- Guides one end of a wide blade that cuts empty component tape.
- Datum: the blade's side edge, at its middle plane. The blade is 4 mm thick and 820 mm wide, and moves 30 mm. Its guided edge is 120 mm long.
- Two steel bars cross above, 170 mm apart, with undersides 12.95 mm up. The guide hangs from them.
- The fixed anvil's top lies 2.05 mm down. It starts 90 mm behind the rear bar's middle, is 20 mm deep and reaches 22 mm outward. The guide must set its height.
- Room: 25 mm outward, and 19.5 mm inward to a sheet cover. The edge of a lid, 65 mm behind the rear bar's middle, leaves 13.1 mm down. Under the bars it is open, so screw heads may stand lower there.
- The blade is pushed with 800 N at its middle. A tape may resist up to 370 mm to one side.
- The piece must fit either end.
- 600 a year.

A tape at one side turns the blade with 800 x 0.37 = 296 Nm. Over 120 mm of edge that presses outward with some 2.5 kN. So the guide is a solid bar of 6061-T6, 40 x 25.9 mm and, with its tongue, 291 mm long, with 22 mm of metal behind the slot. Two M8 screws hold it under the bars.

The slot is 4.1 mm high and leaves the blade 0.05 mm above and below. At the rear a tongue, as thick as the slot is high, carries on over the anvil. The anvil is pushed up against it before it is fixed, and the shear gap of 0.05 mm comes by itself. Radii of 6 mm strengthen the tongue's root.

The section is symmetric about the blade's middle plane, so the same piece turned over fits the other end. It is milled and then anodised black. The slot's side face takes the most wear and needs checking at service.

The part in CadQuery (millimetres):

```python
"""Blade guide. Keeps the blade square when the tapes lie to one side. Its tongue carries the slot's faces on over the anvil.

Drawn at its place in the machine, at the blade's right end: the blade's side edge lies at x = 385, its middle plane at z = 607.05
and the rear bar's middle at y = -420. x runs outward, y to the rear and z up.
The hoods, head, conveyor and feeders named below, with their joints and drives, do not shape this piece."""

import cadquery as cq


def block(xs, ys, zs):
    size = (xs[1] - xs[0], ys[1] - ys[0], zs[1] - zs[0])
    return cq.Workplane("XY").box(*size, centered=False).translate((xs[0], ys[0], zs[0]))


CLEARANCE = {2: 2.4, 2.5: 2.9, 3: 3.4, 4: 4.5, 5: 5.5, 6: 6.6, 8: 9, 10: 11}

CROSS_Y = (285, 310)
SLOTS, SLOT_PITCH, SLOT_X = 60, 12.5, -400
TABLE_Z = (670, 690)
TABLE_BARS_Y = (-590, -420)
TABLE_MIDDLE = SLOT_X + SLOTS * SLOT_PITCH / 2
CUT_Z = 605
BLADE_Z = (CUT_Z + 0.05, CUT_Z + 4.05)
BLADE_HALF = 410
ANVIL_Y = (-CROSS_Y[1] - 20, -CROSS_Y[1])
GUIDE_Z = (sum(BLADE_Z) - TABLE_Z[0] + 50, TABLE_Z[0] - 50)

edge, start, end, (low, high) = TABLE_MIDDLE + BLADE_HALF, TABLE_BARS_Y[0] - 15, ANVIL_Y[0] - 7, (CUT_Z, sum(BLADE_Z) - CUT_Z)
tip = ANVIL_Y[1] - 4

tongue = (
    cq.Workplane("YZ", origin=(edge + 0.2, 0, 0))
    .moveTo(end - 1, GUIDE_Z[0])
    .lineTo(end, GUIDE_Z[0])
    .lineTo(end, low - 6)
    .tangentArcPoint((end + 6, low), relative=False)
    .lineTo(tip, low)
    .lineTo(tip, high)
    .lineTo(end + 6, high)
    .tangentArcPoint((end, high + 6), relative=False)
    .lineTo(end, GUIDE_Z[1])
    .lineTo(end - 1, GUIDE_Z[1])
    .close()
    .extrude(22 - 0.2)
)

result = (
    block((edge - 18, edge + 22), (start, end), GUIDE_Z)
    .cut(block((edge - 18, edge + 0.2), (start, end), (low, high)))
    .union(tongue)
    .faces(">Z")
    .workplane(origin=(0, 0, 0))
    .pushPoints([(edge + 11, y) for y in TABLE_BARS_Y])
    .hole(CLEARANCE[8])
)
```
